This panel covers the front of a hand-held pipette's head, frames its display and keys, and anchors the circuit board. Datum: front surface, centre of the lower edge; y runs up.

- Seat in the housing: 1.4 mm deep, y -0.1 to 55.8; half widths 14.2 at y 0.4, 18.8 at 26, 18.2 at 54.1; lower corners R8.6, upper R2.6. It narrows 0.6 mm per mm of depth. A pocket at its foot, 6.3 mm wide, lies under a lip. Bosses and walls pass straight back through an opening in its floor, clear within the corners (±8.6, 2.1), (±13.1, 5.8), (±15.1, 13.1), (±15.1, 26.8), (±15.9, 28) and (±15.9, 48.5), rounded R1. Glue seals the panel in the seat.
- Window 31 x 19.6 x 0.5 mm, centred at y 38.2, fitted from behind.
- Rubber keys: triangles (±5, 17), (0, 26.8) and their mirror image about y 15, corners R1.3; crescents from x ±8.5 to ±12.4, y 6.7 to 23.3, corners R1.
- The keys' mat lies 6.7 mm behind, with 4.2 mm holes at the board's screws. Spills must stay round the keys.
- Board face 7.5 mm behind, held by 2.2 mm tapping screws at (±7, 4.6) and (±12.3, 25.3). The same face bears on ledges of the housing at the board's sides, so that the screws clamp the panel in its seat.
- Wiped with 70% ethanol. 10,000 a year.

The panel has to hold the board as well as look clean, so I mould it in PC-ABS with everything functional on its back. The plate is 1.4 mm thick and bevelled like the seat, with 0.1 mm of play; the screws pull against the board, which bears on the housing's ledges, and draw the plate onto the seat's floor. The bevels don't touch, so the play stays open round the edge and glue has to seal it.

Four bosses, 4.4 mm across at their ends, reach back to the board and have 1.7 mm pilot holes. A wall about 0.9 mm thick runs round all four keys and ends 6.85 mm behind the face, so it presses 0.15 mm into the mat and keeps spills in that well. The key openings have 0.25 mm of clearance.

The window lies in a recess 0.5 mm deep behind a 28.4 x 16.8 mm opening, which leaves a 0.9 mm frame in front to hide its edge. The mould is gated on a small tab at the foot. It sits in the housing's pocket under the lip, so the gate mark does not show.

The model, in CadQuery:

```python
"""Face panel."""

import math
import cadquery as cq

PILOT = 1.7
BOSS = 4.6
PANEL_T = 1.4
PANEL_FOOT, PANEL_TOP, PANEL_R = 0, 55.7, (8.5, 2.5)  # lower and upper corners
PANEL_SIDE = [(14.1, 0.5), (18.7, 26), (18.1, 54)]  # three points of its arc
GATE_TAB = (6, 1.2, 1.7)
SCREEN_Y, SCREEN = 38.2, (28.4, 16.8)
PANE, PANE_R, PANE_T = (31, 19.6), 1.5, 0.5
KEYS_Y = 15
BOARD_TOP = -7.5
BOARD_SCREWS = [(x * side, y) for x, y in ((7, 4.6), (12.3, 25.3)) for side in (-1, 1)]
MAT_T = 0.8
MAT_SQUEEZE = 0.15
WELL_HALF, WELL_T = [(3.2, 3), (12.6, 6.6), (14.3, 13.5), (14.3, 21.5), (10.8, 27.6)], 0.9  # the panel's wall round the four keys, which seals on the mat


def cone(start, end, d, draft):
    """A pin, boss or hole of diameter d at its start, widening toward its end."""
    way = cq.Vector(*end) - cq.Vector(*start)
    return cq.Solid.makeCone(d / 2, d / 2 + way.Length * math.tan(math.radians(draft)), way.Length, cq.Vector(*start), way)


def pad(z, y, width, height, depth, corner=0.0):
    """A rectangular block that stands on a level plane."""
    block = cq.Workplane("XY", origin=(0, y, z)).rect(width, height).extrude(depth)
    return block.edges("|Z").fillet(corner) if corner else block


def both_sides(half):
    """The corners of a symmetric outline, from those of its right half."""
    return [*half, *[(-x, y) for x, y in half[::-1]]]


def rounded(outline, radius, grow):
    """A closed wire with its corners rounded, then offset."""
    face = cq.Face.makeFromWires(outline)
    return face.fillet2D(radius, face.Vertices()).outerWire().offset2D(grow)[0]


def panel_outline(inset=0.0):
    foot, middle, top = ((x - inset, y + way * inset) for (x, y), way in zip(PANEL_SIDE, (1, 0, -1)))
    return (
        cq.Sketch()
        .arc(foot, middle, top)
        .arc(top, (0.0, PANEL_TOP - inset), (-top[0], top[1]))
        .arc((-top[0], top[1]), (-middle[0], middle[1]), (-foot[0], foot[1]))
        .arc((-foot[0], foot[1]), (0.0, PANEL_FOOT + inset), foot)
        .assemble()
        .vertices("<Y")
        .fillet(PANEL_R[0] - inset)
        .reset()
        .vertices(">Y")
        .fillet(PANEL_R[1] - inset)
        .reset()
    )


def panel_blank():
    """The bevelled plate of the face panel."""
    outlines = [panel_outline(-0.6 * z).moved(cq.Location((0, 0, z))) for z in (0, -PANEL_T)]
    return cq.Workplane("XY").placeSketch(*outlines).loft(ruled=True)


def key_holes(grow):
    """Up arrow, right crescent, down arrow and left crescent."""
    arrow = cq.Wire.makePolygon([cq.Vector(-5, 2), cq.Vector(5, 2), cq.Vector(0, 11.8)], close=True)
    low, high = cq.Vector(8.5, -8.3), cq.Vector(8.5, 8.3)
    crescent = cq.Wire.assembleEdges(
        [cq.Edge.makeLine(low, high), cq.Edge.makeThreePointArc(high, cq.Vector(12.4, 0), low)]
    )
    pair = (
        cq.Workplane("XY")
        .newObject([rounded(arrow, 1.3, grow), rounded(crescent, 1, grow)])
        .toPending()
        .extrude(2, both=True)
    )
    return pair.union(pair.rotate((0, 0, 0), (0, 0, 1), 180)).translate((0, KEYS_Y, 0))


def key_well(grow):
    """A drafted block whose side is one face of the wall round the four keys."""
    outline = cq.Wire.makePolygon([cq.Vector(x, y) for x, y in both_sides(WELL_HALF)], close=True)
    wires = [
        rounded(outline, 2, grow * more).moved(cq.Location((0, 0, z)))
        for z, more in ((BOARD_TOP + MAT_T - MAT_SQUEEZE, 1), (-PANEL_T, 1.12))
    ]
    return cq.Workplane(obj=cq.Solid.makeLoft(wires, True))


panel = (
    panel_blank()
    .union(pad(-GATE_TAB[2], PANEL_FOOT + 0.1 + GATE_TAB[1] / 2, *GATE_TAB[:2], GATE_TAB[2] - 0.05))
    .cut(pad(PANE_T - PANEL_T, SCREEN_Y, PANE[0] + 0.4, PANE[1] + 0.4, -1, corner=PANE_R + 0.2))
    .cut(pad(1, SCREEN_Y, *SCREEN, -3, corner=1))
    .cut(key_holes(0.25))
    .union(key_well(WELL_T / 2).cut(key_well(-WELL_T / 2)))
)
for x, y in BOARD_SCREWS:
    panel = panel.union(cq.Workplane(obj=cone((x, y, BOARD_TOP), (x, y, -PANEL_T), BOSS - 0.2, 0.6)))
    panel = panel.cut(cq.Workplane(obj=cone((x, y, -PANEL_T), (x, y, BOARD_TOP), PILOT, 0.5)))

result = panel
```
